This gear drives the generator of a knee brace, and must be light and quiet because it turns at up to 4,300 rpm beside the wearer's leg. Heights count from the housing's back face: its steel shaft has a knurled seat of 5.08 mm diameter that ends at a 5.8 mm shoulder at 8.6 mm, and a fixed plate passes over it at 9 mm, with a bush below 5 mm. It meshes at 4:1 with a brass pinion of 14 teeth, module 0.5, 20°, profile shift +0.3, lying at 5.1 to 9.1 mm on an axis 17.5 mm away. An overload clutch limits its torque to 0.12 N m; another shaft leaves it a radius of 18.5 mm, and the yearly need is 20.

Torque is small here: 0.12 N m on a 14 mm pitch radius is 8.6 N at the teeth. With a face of 3 mm the root stress is about 8.6 / (3 × 0.5 × 0.4) = 14 MPa, which acetal carries. It is also lighter and quieter than a metal wheel, so I choose it.

The 4:1 ratio asks for 56 teeth. A profile shift of −0.3 matches the pinion and keeps the centres at 17.5 mm. The tips then reach 14.35 mm radius.

The wheel fills 5.6 to 8.6 mm, which leaves 0.4 mm under the plate and 0.6 mm over the bush. Its bore is 5 mm, 0.08 mm under the seat, so that the knurl bites and no key is needed. A 0.3 mm lead-in opens the side that meets the shaft first. The blank is turned from rod and then hobbed, with no mould for 20 wheels.

The model, in FreeCAD:

```python
"""Third wheel."""

import math
import FreeCAD as App
import Part
from FreeCAD import Vector

LEAD_IN = 0.3
STAGES = ((0.8, 72, 16, 9.3, 6), (0.5, 70, 14, 16.3, 4), (0.5, 56, 14, 5.6, 3))
SHIFT, BACKLASH = 0.3, 0.04  # pinions shifted out, wheels in; each tooth thinned
SEAT_D = 5


def polar(r, angle):
    return Vector(r * math.cos(math.radians(angle)), r * math.sin(math.radians(angle)), 0)


def rounds(places, d, z0, z1):
    """Cylinders along z, for bosses and holes."""
    return [Part.makeCylinder(d / 2, z1 - z0, Vector(x, y, z0)) for x, y, *_ in places]


def mouths(places, d, z, way=1):
    """Lead-in chamfers for holes that open at z, upward (1) or downward (-1)."""
    return [Part.makeCone(d / 2, d / 2 + LEAD_IN, LEAD_IN, Vector(x, y, z - way * LEAD_IN), Vector(0, 0, way)) for x, y, *_ in places]


def spline(points):
    curve = Part.BSplineCurve()
    curve.interpolate(points)
    return curve.toShape()


def toothed(module, teeth, shift):
    """An involute outline at 20 degrees, with a tooth on +x."""
    pitch, pressure = module * teeth / 2, math.radians(20)
    base, tip, root = pitch * math.cos(pressure), pitch + module * (1 + shift), pitch - module * (1.25 - shift)
    involute = lambda a: math.tan(a) - a
    thick = (math.pi * module / 2 + 2 * shift * module * math.tan(pressure) - BACKLASH) / (2 * pitch)
    width = lambda r: math.degrees(thick + involute(pressure) - involute(math.acos(min(base / r, 1))))
    radii = [root + (tip - root) * k / 4 for k in range(5)]
    edges = []
    for k in range(teeth):
        a, step = k * 360 / teeth, 360 / teeth
        edges += [spline([polar(r, a - width(r)) for r in radii]),
                  Part.Arc(polar(tip, a - width(tip)), polar(tip, a), polar(tip, a + width(tip))).toShape(),
                  spline([polar(r, a + width(r)) for r in reversed(radii)]),
                  Part.Arc(polar(root, a + width(root)), polar(root, a + step / 2), polar(root, a + step - width(root))).toShape()]
    return Part.Face(Part.Wire(edges))


def wheel_teeth(stage):
    module, teeth, _, z, width = STAGES[stage]
    return toothed(module, teeth, -SHIFT).translated(Vector(0, 0, z)).extrude(Vector(0, 0, width))


def bored(teeth, d, z0, z1):
    return teeth.cut(rounds([(0, 0)], d, z0, z1) + mouths([(0, 0)], d, z1))


*_, z, width = STAGES[2]

result = bored(wheel_teeth(2), SEAT_D, z, z + width)
Part.show(result)
```
